A transformer's cooling fans ride on steel rails that lie across two base channels. Fitters take a fan out by undoing four bolts and sliding it away. Each bolt needs a holding point beside a channel, because the channel's hollow underside is out of reach.

- Datum: the channel's top edge at its side face. The channel is 48 mm high and stands on the floor.
- The rail's flange, 40 mm wide and 4 mm thick, lies flat on the channel's top and runs on past its side.
- The bolt, M8 x 20, is put in from below with an 18 mm conical washer, 25 mm out from the side face. Its nut is fixed to the rail and can't shift.
- Rail and channel positions may differ by 1 mm.
- A fan with its rails weighs 13.5 kg and is jolted at 1 g: about 33 N a bolt.
- The joint earths the rail. Damp, dusty air.
- Quantity: 1200 a year.

With only 33 N to hold, access and position decide this part. It is a flat tab of S235, 40 x 30 x 6 mm, welded to the channel's side with its top flush with the channel's top. The rail then lies on both, and the bolt clamps it without bending it.

At 1200 a year the tabs are sawn from flat bar and drilled.

The hole lies 25 mm from the channel, so the 18 mm washer keeps 16 mm clear of the side face and a ring spanner fits over the head. The tab's underside is 42 mm above the floor, and the washer's 40 mm: too low for a socket on its ratchet, which takes about 50 mm. Bolt and head together are about 25 mm long, so the bolt can be drawn straight down.

The hole is 11 mm for an M8 bolt. The nut is fixed to the rail, so these 1.5 mm each way take up the error between rail and channel, and the washer still covers the hole. The tab is painted with the channel, except for its top and a ring under the washer, which stay bare to earth the rail. Both are greased before the rail is bolted down, or they would rust in the damp air.

CAD program (build123d, mm):

```python
"""Rail cleat. Welded beside a base channel, where a spanner reaches its bolt: with four bolts out, a fan slides away on its rails.
The origin is the middle of the tab's underside; the channel's top edge lies at x = -20, z = 6."""

from build123d import *

BASE_X = 535
BASE_W = 100
CLEAT_L, CLEAT_W, CLEAT_T, CLEAT_HOLE, RAIL_BOLT_X = 40, 30, 6, 11, 610
CLEAT_X = BASE_X + (BASE_W + CLEAT_L) / 2
length = CLEAT_L
width = CLEAT_W
thick = CLEAT_T
holes = [(RAIL_BOLT_X - CLEAT_X, 0, CLEAT_HOLE)]
corner = 0

with BuildPart() as piece:
    with BuildSketch() as outline:
        Rectangle(length, width)
        if corner:
            fillet(outline.vertices(), corner)
        for x, y, d in holes:
            with Locations((x, y)):
                Circle(d / 2, mode=Mode.SUBTRACT)
    extrude(amount=thick)

result = piece.part
```
